The user lifts this knob to fill a dispenser's syringe and pushes it down to empty it, with up to 20 N either way over 51.5 mm. Pulling it forward also swings out the lever it sits on.

Its only mount is the lever's stem, which comes through a 6 mm slot in the handle's face. With heights from the handle's foot and depths in front of the tip's axis, the stem is 4.2 mm wide, stands from 46.7 to 51.4 mm and ends at depth 24.5. A 1.2 mm vertical slit divides it, so its halves can close. Each side has a groove 0.25 mm deep and 3 mm long at depth 22.5.

The handle's face is at depth 16.5 and slightly crowned. At the bottom of the stroke, stay below 64 mm, because of a knob above, and above 30 mm, because of a button below.

Expect ethanol wipes. It should pull off for service. Yearly need: 20,000.

Lifting and pushing both act across the stem, so a close pocket carries them. With the finger 10 mm in front of the stem's middle, the pressure at its end is about 20/(3 × 7.6) × (1 + 6 × 10/7.6) = 8 MPa, which PC-ABS bears. Only the forward pull loads the snap. Two 0.25 mm beads hold it, and the stem's halves close as they pass. They can't be stripped from a solid core: together they take 0.5 mm of a pocket 4.3 mm wide, or 12%, where stiff PC-ABS stands about 2%, and the cores of the pockets beside it keep its walls from giving way. So this pocket's core must be split like the stem: a 1 mm middle blade draws first, then the halves close by a little over 0.25 mm each and come out.

The knob is injection moulded in PC-ABS. It is nearly 20 mm wide, which gives a finger room on both sides of the stem, and it reaches to a depth of 36 mm. It stands from about 43 to 56 mm high, inside the room left by its neighbours. A shallow hollow of 45 mm radius in the top takes the thumb when emptying.

Tapered pockets on both sides of the stem, and a small one beyond its end, keep the walls from getting thick. The back follows the handle's crown with 0.4 mm to spare.

The part in build123d (millimetres):

```python
"""Filling knob."""

from functools import cache
from math import cos, radians, sin, tan
from build123d import *

DRAFT = 0.6
LENGTH = 186
WALL = 1.8
FACE = -16.5
SEAM = -9
FACE_FULL = 2.5
LEAN = 1.5
CAP_R = 58
CASE = [(-2, 18.2, 14.6, 3.3), (10, 18, 14.5, 3.3), (22, 17.6, 14.2, 3.3), (34, 16.9, 13.9, 3.3), (46, 16.1, 13.7, 3.3), (58, 15.6, 13.6, 3.3),
        (70, 15.3, 13.6, 3.3), (82, 15.1, 13.5, 3.3), (92, 15, 12.9, 3.3), (101, 15, 10.8, 3.3), (109, 15, 8, 3.3), (117, 15, 6.8, 3.3),
        (125, 15, 7.4, 3.6), (134, 15, 7.2, 4.2), (144, 15, 6.3, 4.8), (158, 15, 6, 5), (172, 15, 6, 5), (188, 15, 6, 5)]
FOOT = 2.3
FILLING_KNOB = [(-14, 9.8, 42.9, 56.2), (-18, 9.7, 43, 55.8), (-21, 9.6, 43.7, 54.9), (-25, 9.2, 45.1, 54), (-28.7, 8.4, 45.9, 53.3),
                (-32.3, 6.7, 46.5, 52.6), (-35, 4.2, 47.4, 51.7), (-36, 2.2, 48.3, 50.8), (-36.3, 0.8, 49.1, 50)]
KNOB_GAP = 0.4
DISH_R = 45
FILLING_DISH = (-25, 53.2, 13)
BEAD, BEAD_L, BEAD_Y, KNOB_PLAY = 0.25, 3, -22.5, 0.02  # the knob snaps on by two such beads, which need a split core, and pulls off for service
TENON_W = 4.2
TENON_Z = (46.7, 51.4)
TENON_END = -24.5


def swung(point, about, angle):
    """A (y, z) point, turned about another so that what lies above that one comes forward."""
    return tuple(Vector(about) + (Vector(point) - Vector(about)).rotate(Axis.Z, angle))[:2]


SLOPE = tan(radians(DRAFT))


def level(y):
    """The plane at y, with x across and z up; it looks toward the front."""
    return Plane.XZ.offset(-y)


def rib(x0, x1, z0, z1, top, root):
    """A drafted bar along y, of that size at y = top. Subtracted, it is a pocket with its floor there."""
    face = level(top) * Pos((x0 + x1) / 2, (z0 + z1) / 2) * Face.make_rect(x1 - x0, z1 - z0)
    return Solid.extrude_taper(face, (0, root - top, 0), -DRAFT)


def pair(*shapes):
    return [copy for shape in shapes for copy in (shape, shape.mirror(Plane.YZ))]


def oval(turn, full):
    """A point of a unit superellipse: 2 is a circle, 5 nearly a square."""
    c, s = cos(radians(turn)), sin(radians(turn))
    r = (abs(c) ** full + abs(s) ** full) ** (-1 / full)
    return r * c, r * s


def loop(points):
    return Wire([Edge.make_spline(points, periodic=True, parameters=list(range(len(points) + 1)))])


def sculpt(rows, below, above):
    """A smooth body along y through oval rows, with the fullness of its lower and upper halves."""
    unit = [oval(turn, above if 0 < turn < 180 else below) for turn in range(-90, 270, 15)]
    return Solid.make_loft([loop([(half * u, y, (low + high + (high - low) * v) / 2) for u, v in unit]) for y, half, low, high in rows])


@cache
def case(inset=0.0):
    """The handle's outer body, or what lies that far inside it."""
    sections = []
    for z, half, back, full in CASE:
        halves = []
        for depth, n in ((FACE + inset - SEAM, FACE_FULL), (back - inset - SEAM, full)):
            lean = abs(depth) * tan(radians(LEAN))
            points = [(u * (half - inset - lean * v), SEAM + depth * v, z) for u, v in (oval(turn, n) for turn in range(0, 181, 10))]
            halves.append(Edge.make_spline(points, parameters=list(range(len(points)))))
        sections.append(Wire(halves))
    with BuildPart() as above_cap:
        with Locations((0, 0, LENGTH)):
            Box(60, 60, 40)
        with Locations((0, SEAM, LENGTH - CAP_R)):
            Sphere(CAP_R - inset, rotation=(90, 0, -90), mode=Mode.SUBTRACT)
    with BuildPart() as body:
        add(Solid.make_loft(sections))
        add(above_cap.part, mode=Mode.SUBTRACT)
        if inset > 0:
            split(bisect_by=Plane((0, FACE, FOOT - WALL + inset), z_dir=(0, -SLOPE, 1)))
        else:
            split(bisect_by=Plane.XY)
    return body.part


def bead_groove(x, z):
    """The groove, in a face at x, that a knob's bead snaps into."""
    section = [(-BEAD, -0.2), (-BEAD, 0.2), (BEAD, 1.2), (BEAD, -0.7)]
    return Solid.extrude(Face(Wire.make_polygon([(x + u, BEAD_Y + v, z - BEAD_L / 2) for u, v in section])), (0, 0, BEAD_L))


def tenon(grow=0.0):
    x, (low, high) = TENON_W / 2 + grow, TENON_Z
    return rib(-x, x, low - grow, high + grow, TENON_END, -16) - pair(bead_groove(x + 0.02, (low + high) / 2))


def dish(y, z, lean):
    """The shallow hollow in a knob's grip face, deepest at that point."""
    return Location((0, *swung((y, z + DISH_R), (y, z), lean)), (90, 0, 0)) * Solid.make_sphere(DISH_R)


with BuildPart() as knob:
    add(sculpt(FILLING_KNOB, 2.1, 3.2))
    add([case(-KNOB_GAP), dish(*FILLING_DISH), tenon(KNOB_PLAY)], mode=Mode.SUBTRACT)
    coring = Solid.make_loft([level(y) * Pos(x, 49.7) * Wire.make_rect(w, h) for y, x, w, h in ((-14, 5.7, 4.4, 7.5), (-30, 4.7, 2.4, 2))])
    add([*pair(coring), rib(-1.4, 1.4, 48.4, 50.9, -32.5, TENON_END + 1)], mode=Mode.SUBTRACT)

result = knob.part
```
